Six places in each pancake press need something held down beside an M4 screw, so one part used 360,000 times a year would suit us. Measure from the screw's axis and its boss's top face.

1. Thermal fuse, two places: a 6 mm silicone sleeve, axis 9 mm away, its top 0.4 mm above the boss.
2. Wire guard, two places: a 7 mm steel coil, also 9 mm away, 0.15 mm above the boss.
3. Upper plate to lid, two places: the part must go through a 13×23.5 mm window in a sheet, then slide 4.5 mm and hook over the window's edge, which ends up 9 mm from the screw. The sheet's face lies 0.3 mm below the boss's top. Load 15 N each.

A peg of about 2.5 mm, 1 mm high, stands 6 mm from the screw on the far side, to stop turning. Temperatures reach 190 °C and more.

One flat blank can do all three jobs, because each boss already sets the right height. That leaves a single stamping with no bends, in 1 mm stainless spring steel 301, tumbled to take off the burrs.

It is 11 mm wide and 22.5 mm long, which passes the window with 0.5 mm to spare at each end and 1 mm at each side. It reaches 13 mm from the screw, so after the slide it laps 4 mm over the sheet, and it covers the fuse and guard past their centres.

The screw's hole is 4.5 mm. If the 15 N act at the very tip, the moment is 195 N·mm on the 6.5 mm of metal beside that hole, or 180 MPa, which spring steel bears easily. A second hole, 2.8 mm, drops over the peg.

The part in FreeCAD (millimetres):

```python
"""Clip. A flat clip: two hook the upper plate into the lid, the others clamp the thermal fuses and the ends of the wire guard."""

import FreeCAD as App
import Part
from FreeCAD import Vector

CLIP_T = 1
CLIP_W = 11
CLIP_REACH = 13
CLIP_TAIL = 9.5
CLIP_R = 2
CLIP_KEY, CLIP_KEY_D = 6, 2.8  # a cast peg in this hole keeps the clip from turning
SHIELD_HOLE = 4.5

plate = Part.makeBox(CLIP_W, CLIP_REACH + CLIP_TAIL, CLIP_T, Vector(-CLIP_W / 2, -CLIP_TAIL, 0))
corners = [e for e in plate.Edges if e.BoundBox.ZLength > CLIP_T / 2]
plate = plate.makeFillet(CLIP_R, corners)

shield_hole = Part.makeCylinder(SHIELD_HOLE / 2, CLIP_T + 2, Vector(0, 0, -1))
key_hole = Part.makeCylinder(CLIP_KEY_D / 2, CLIP_T + 2, Vector(0, -CLIP_KEY, -1))

result = plate.cut(shield_hole).cut(key_hole)
Part.show(result)
```
